- One of two legs of a 150 mm spring divider for scribing metal; 40,000 a year.
- Datum: pivot axis, tool shut, x outward from the middle line, y up. The other leg lies beyond x = 0.
- Pivot: rocks 21° on a 6.97 mm waist, in a 3.03 mm groove between 10.8 mm flanges. The waist must stay trapped between the two legs.
- Spring: a 1.2 mm strip end rocks about (10.5, 2.4) and pushes inward with 30 to 79 N. It comes in from outside, 9 to 34° above x, and must not ride up.
- Screw post: a 3.9 mm shank swivels at (5.5, -43.5), with 3.1 mm between its 8 mm head and riveted tail.
- Point at (0, -150), to scribe 250 HB steel and enter 60° punch marks.
- Loads: 10 N at the point; 410 N inward at the post with the points touching.
- Oily workshop, some damp.

The point must outlast 250 HB steel, and the pivot needs a hard, flat leg. I choose C45, hardened to 52 HRC. At 40,000 a year it is blanked from 3.2 mm strip and ground to 3 mm, which leaves 0.03 mm in the groove. It is then blackened and oiled. The flat blank serves either side.

The 7 mm seat wraps 117° of the waist, partly on a toe that reaches underneath, so the waist can't drop out. The notch has an R0.8 root to cradle the strip's edges. Its flanks, at -6° and 40°, clear the strip's swing, and the horn above stops it riding up. Between seat and notch 6.5 mm of steel remains.

The 4 mm post hole leaves only 2.4 mm to the inner edge, so it is drilled, not punched. With 119 N at the point, the tapering blade sees about 355 MPa at worst. Four ground facets make a point of about 25°, close to the inner edge so that the two points meet.

CAD program (CadQuery, mm):

```python
"""Leg."""

from math import cos, radians, sin, sqrt
import cadquery as cq

EDGE = 0.3  # broken edges
LENGTH = 150
SPREAD = 20  # each leg's angle as the tool stands
LEG_T = 3  # ground on both faces
BLANK_END = -LENGTH - 2  # blunt until the point is ground
BLADE = [(0.3, -70, 0), (0, BLANK_END, 0.6), (1.6, BLANK_END, 0.6), (10.1, -65, 1600)]  # x, y, corner radius
HORN = [(12.6, 10.4, 5), (10.3, 12.9, 1)]
NOTCH_R = 0.8  # cradles both edges of the bow's end
NOTCH_LOW, NOTCH_HIGH = -6, 40  # its flanks, degrees above x
SHOULDER_L, OVERHANG_L = 4, 5.8  # their lengths
SEAT_D, SEAT_LIPS = 7, (42, -75)  # the spool's seat and its ends, degrees above x
TOE = [(0.9, -4.5, 0.7), (2.2, -5.4, 1.5)]  # reaches under the spool, between its flanges
POST_AT = (5.5, -43.5)
POST_HOLE = 4
POINT = (0.05, -LENGTH)
POINT_EDGES = (99, 74)  # where the front and rear facets meet, degrees from x
POINT_BEVEL = 45
BOW_T = 1.2
BOW_R, BOW_ARC = 14.5, 150  # outer radius and angle of each side
BOW_UP = 18  # centres of the arcs, above the fulcrum
BOW_TIP = 3.2
CROWN = 4.5  # the round crown has a flat to seat the stem and its nut
RECESS_L = 2.5


def polar(start, length, angle):
    return start[0] + length * cos(radians(angle)), start[1] + length * sin(radians(angle))


def swung(point, angle):
    """A point turned about the fulcrum."""
    return polar(polar((0, 0), point[0], angle), point[1], angle + 90)


BOW_MID = BOW_R - BOW_T / 2
BOW_HEEL = polar((CROWN / 2, BOW_UP), BOW_MID, 90 - BOW_ARC)  # where the arc ends
NOTCH_X, NOTCH_UP = polar(BOW_HEEL, BOW_TIP - RECESS_L - sqrt(NOTCH_R**2 - BOW_T**2 / 4), -BOW_ARC)
NOTCH_ROOT = polar(swung((NOTCH_X, NOTCH_UP), -SPREAD), -NOTCH_R / sin(radians(NOTCH_HIGH - NOTCH_LOW) / 2),
                   (NOTCH_HIGH + NOTCH_LOW) / 2)
NOTCH = [(*polar(NOTCH_ROOT, SHOULDER_L, NOTCH_LOW), 0.8), (*NOTCH_ROOT, NOTCH_R),
         (*polar(NOTCH_ROOT, OVERHANG_L, NOTCH_HIGH), 2)]


def rounded(corners):
    """A polygon with a radius of its own at each corner."""
    points = [corner[:2] for corner in corners]
    outline = cq.Sketch().polygon(points + points[:1])
    for x, y, radius in corners:
        if radius:
            outline = outline.reset().vertices(cq.selectors.NearestToPointSelector((x, y, 0))).fillet(radius)
    return outline.reset()


lips = [(*polar((0, 0), SEAT_D / 2, angle), 0) for angle in SEAT_LIPS]
leg = (
    cq.Workplane("XY", origin=(0, 0, -LEG_T / 2))
    .placeSketch(rounded(BLADE + NOTCH + HORN + lips + TOE))
    .extrude(LEG_T)
    .faces("|Z")
    .edges()
    .fillet(EDGE)
)
holes = (
    cq.Workplane("XY", origin=(0, 0, -LEG_T))
    .circle(SEAT_D / 2)  # seat for the spool
    .moveTo(*POST_AT)
    .circle(POST_HOLE / 2)
    .extrude(2 * LEG_T)
)
leg = leg.cut(holes)

# four ground facets make the point
for inward in (POINT_EDGES[0] - 90, POINT_EDGES[1] + 90):
    for side in (1, -1):
        normal = (*polar((0, 0), sin(radians(POINT_BEVEL)), inward), side * cos(radians(POINT_BEVEL)))
        facet = cq.Plane(origin=(*POINT, 0), normal=normal)
        leg = leg.cut(cq.Workplane(facet).rect(LENGTH, LENGTH).extrude(-LENGTH))

result = leg
```
